In a single-stage gearbox this gear turns the output shaft at 17/72 of the pinion's speed, up to 300 rpm, in grease. Heights are from the front bearing's inner ring, in mm.

- Pinion: 17 teeth, module 1, 20 degrees, profile shift +0.55, 19.9 across the tips, root 15.6, heights 6.8 to 13.8, on centres of 45.6. Hardened.
- Shaft: ground seat of 12.701 to 12.709, with a 3.175 square key, 12.7 long, sunk 1.8.
- Inner rings of two bearings, 17.6 across, clamp the gear at heights 0 and 13.92. Their seals must not be touched.
- Room: 77 across for the teeth, between heights 6.2 and 14.4; 22 across below that.
- Peak torque 7.6 N m, either way.
- 200 a year, cut with stock metric hobs.

Peak torque puts 7.6 N m / 36.9 mm = 206 N on the teeth. On a 6.35 mm face that is about 670 MPa of contact stress, within the 800 or so commonly allowed for steel tempered to 30 HRC. So I cut the gear from 42CrMo4 bar sold in that state and skip hardening, with its distortion.

The 45.6 mm centres need a total shift of about 1.2, and the pinion has 0.55, so this gear takes +0.65. Tips at 75.1 mm leave 0.25 mm over the pinion's root.

Gear and hub are one turned piece, 13.92 mm long, so the clamped stack has no extra joint and the key bears along its full length, at 69 MPa. The 20 mm hub narrows to 17.6 in front, and a 17.6 mm land stands out behind, so only the inner rings are touched. The keyway is broached right through. The teeth clear the room by 0.9 mm on each side.

CAD program (build123d, mm):

```python
"""Wheel, drawn with z = 0 at the front of its teeth, which is height 7.17 in the brief.

Names that end in _Z count from the joint of the case's two plates, at height 13.06.
"""

import math
from build123d import *

INCH = 25.4
ON_BASE = (Align.CENTER, Align.CENTER, Align.MIN)
R8 = (INCH / 2, INCH * 9 / 8, 7.94, 0, 0, 17.6)
FR8 = (*R8[:3], 31.1, 1.57, R8[5])
WHEEL_TEETH = 72
PRESSURE_ANGLE = 20
WHEEL_FACE = INCH / 4
MODULE = 1
WHEEL_SHIFT = 0.65
TOOTH_THINNING = 0.04
WHEEL_TIP = 75.1
ROOT_R = 0.3
OUTPUT_PLATE_T = 14.0
BOSS_L = 7.0
EDGE_BREAK = 0.3
FLANGE_NUT_Z = 8.8
HUB_D, HUB_LAND_D, HUB_LAND = 20.0, R8[5], 0.4  # the wheel's hub bears on both inner rings
OUTPUT_FACE_Z = -OUTPUT_PLATE_T
BOSS_FACE_Z = OUTPUT_FACE_Z - BOSS_L
FRONT_BEARING_Z, REAR_BEARING_Z = BOSS_FACE_Z + FR8[2], FLANGE_NUT_Z - R8[2]
WHEEL_Z = REAR_BEARING_Z - HUB_LAND - WHEEL_FACE
HUB_L = WHEEL_Z - FRONT_BEARING_Z
SHAFT_D = INCH / 2
KEY_W = INCH / 8
WHEEL_BORE, KEYWAY_TO = SHAFT_D, 7.9  # H7, from 0.009 tight to 0.017 loose on the bearings' k5 seat, with a keyway of the key's width


def lathe_section(points):
    """Half section (radius, z) of a round piece, ready to revolve about z."""
    with BuildSketch(Plane.XZ) as section:
        with BuildLine():
            Polyline(*points, close=True)
        make_face()
    return section.sketch


def gear_outline(teeth, shift, tip_d):
    """Involute teeth, topped at tip_d; one points along +x."""
    alpha = math.radians(PRESSURE_ANGLE)
    pitch = MODULE * teeth / 2
    base, tip, root = pitch * math.cos(alpha), tip_d / 2, pitch - MODULE * (1.25 - shift)
    thickness = MODULE * (math.pi / 2 + 2 * shift * math.tan(alpha)) - TOOTH_THINNING

    def half_angle(r):
        roll = math.acos(min(base / r, 1))
        return thickness / (2 * pitch) + math.tan(alpha) - alpha - math.tan(roll) + roll

    def polar(r, angle):
        return r * math.cos(angle), r * math.sin(angle)

    start, step = max(base, root + ROOT_R), 2 * math.pi / teeth
    flank = [start + (tip - start) * k / 4 for k in range(5)]
    foot = half_angle(start) + ROOT_R / root
    blend = (root + 0.3 * ROOT_R, half_angle(start) + 0.3 * ROOT_R / root)
    with BuildLine(mode=Mode.PRIVATE) as tooth:
        for side in (-1, 1):
            ThreePointArc(polar(root, side * foot), polar(blend[0], side * blend[1]), polar(start, side * half_angle(start)))
            Spline(*[polar(r, side * half_angle(r)) for r in flank])
        ThreePointArc(polar(tip, -half_angle(tip)), polar(tip, 0), polar(tip, half_angle(tip)))
        ThreePointArc(polar(root, foot), polar(root, step / 2), polar(root, step - foot))
    with BuildSketch() as outline:
        add(Face(Wire([edge.rotate(Axis.Z, k * 360 / teeth) for k in range(teeth) for edge in tooth.edges()])))
    return outline.sketch


def rims(part, z, diameters):
    """The round edges of these diameters that lie at height z."""
    return [e for e in part.edges().filter_by(GeomType.CIRCLE) if abs(e.arc_center.Z - z) < 1e-6 and any(abs(2 * e.radius - d) < 1e-6 for d in diameters)]


def wheel_hub_profile():
    """Radius and z of the hub, from its end to the front of the teeth; the cone clears the bearing's seal."""
    land, hub = HUB_LAND_D / 2, HUB_D / 2
    return [(land, -HUB_L), (hub, hub - land - HUB_L), (hub, 0)]


with BuildPart() as wheel:
    extrude(gear_outline(WHEEL_TEETH, WHEEL_SHIFT, WHEEL_TIP), WHEEL_FACE)
    revolve(lathe_section([(0, -HUB_L), *wheel_hub_profile(), (0, 0)]), Axis.Z)
    with Locations((0, 0, WHEEL_FACE)):
        Cylinder(HUB_LAND_D / 2, HUB_LAND, align=ON_BASE)
    Hole(WHEEL_BORE / 2)
    chamfer(rims(wheel, -HUB_L, (WHEEL_BORE,)) + rims(wheel, WHEEL_FACE + HUB_LAND, (WHEEL_BORE,)), EDGE_BREAK)
    with BuildSketch(Plane.XY.offset(-HUB_L)):
        Rectangle(KEYWAY_TO, KEY_W, align=(Align.MIN, Align.CENTER))
    extrude(amount=HUB_L + WHEEL_FACE + HUB_LAND, mode=Mode.SUBTRACT)

result = wheel.part
```
